A radio transmitter of 1.7 kg rides in an open holder on a dolly, and its foot must not slide off the floor when the machine jolts. The floor is a steel plate, 234 × 89 mm and 3 mm thick, with 8 mm corners; one long edge meets an upright sheet steel wall, to which the holder is welded. The transmitter's foot is 210 × 80 mm, with its lower edges rounded 10 mm. Design the edging for the floor's three open sides. At one end, a flat upright 35 mm wide will be welded to its outside. The operator lifts the transmitter out many times a shift. Ten are wanted a year.

Three sides in one piece call for a strip bent into a U, with its open ends welded to the wall. I cut it by laser from 3 mm S235, the thickness of the floor, so both weld alike.

The height is set by the transmitter's rounded foot. A lip lower than 10 mm would meet only the rounding, and the foot could ride over it. The strip is 16 mm high and starts level with the floor's underside, so 13 mm stand above the floor and meet the flat side of the case. It is still low enough to lift the transmitter over.

Outside it measures 240 × 92 mm, which fits round the floor. The two bends have a 4.5 mm inside radius, clear of the floor's 8 mm corners.

Laser-cut edges are sharp, and the operator's fingers come near them each time the transmitter is lifted out or put back. The strip's long edges are therefore broken by 0.3 mm on both faces, before it is bent. Its two ends stay as cut, since they are welded to the wall.

The part in FreeCAD (millimetres):

```python
"""Holder rim, drawn lying on its long side: x runs along that side, y up and z toward the wall. The origin is the middle of that side's outer face, 8 above the floor's underside."""

import FreeCAD as App
import Part
from FreeCAD import Vector
from math import radians, sin

HOLDER_W = 240
HOLDER_D = 92
HOLDER_T = 3
HOLDER_RIM_H = 16
EDGE_BREAK = 0.3  # on cut edges that lie open to the hand
BEND_R = 1.5  # inside radius in thicknesses


def u_line(half, bottom, top, r, y):
    """The edges of a U with round corners, open toward +z."""
    x, z = half - r, bottom + r
    d = r * sin(radians(45))
    points = [
        Vector(-half, y, top),
        Vector(-half, y, z),
        Vector(-x, y, bottom),
        Vector(x, y, bottom),
        Vector(half, y, z),
        Vector(half, y, top),
    ]
    return [
        Part.LineSegment(points[0], points[1]).toShape(),
        Part.Arc(points[1], Vector(-x - d, y, z - d), points[2]).toShape(),
        Part.LineSegment(points[2], points[3]).toShape(),
        Part.Arc(points[3], Vector(x + d, y, z - d), points[4]).toShape(),
        Part.LineSegment(points[4], points[5]).toShape(),
    ]


def channel(half, leg, length, t):
    """A U bent from sheet, symmetric about the XZ plane."""
    y = -length / 2
    edges = u_line(half, 0, leg, (BEND_R + 1) * t, y)
    edges += u_line(half - t, t, leg, BEND_R * t, y)
    for side in (-1, 1):
        edges.append(Part.LineSegment(Vector(side * half, y, leg), Vector(side * (half - t), y, leg)).toShape())
    profile = Part.Face(Part.Wire(Part.sortEdges(edges)[0]))
    return profile.extrude(Vector(0, length, 0))


rim = channel(HOLDER_W / 2, HOLDER_D, HOLDER_RIM_H, HOLDER_T)
long_edges = [
    edge for edge in rim.Edges
    if abs(abs(edge.CenterOfMass.y) - HOLDER_RIM_H / 2) < 1e-4 and edge.Length > 2 * HOLDER_T
]  # not the ends, which are welded
rim = rim.makeChamfer(EDGE_BREAK, long_edges)

result = rim
Part.show(result)
```
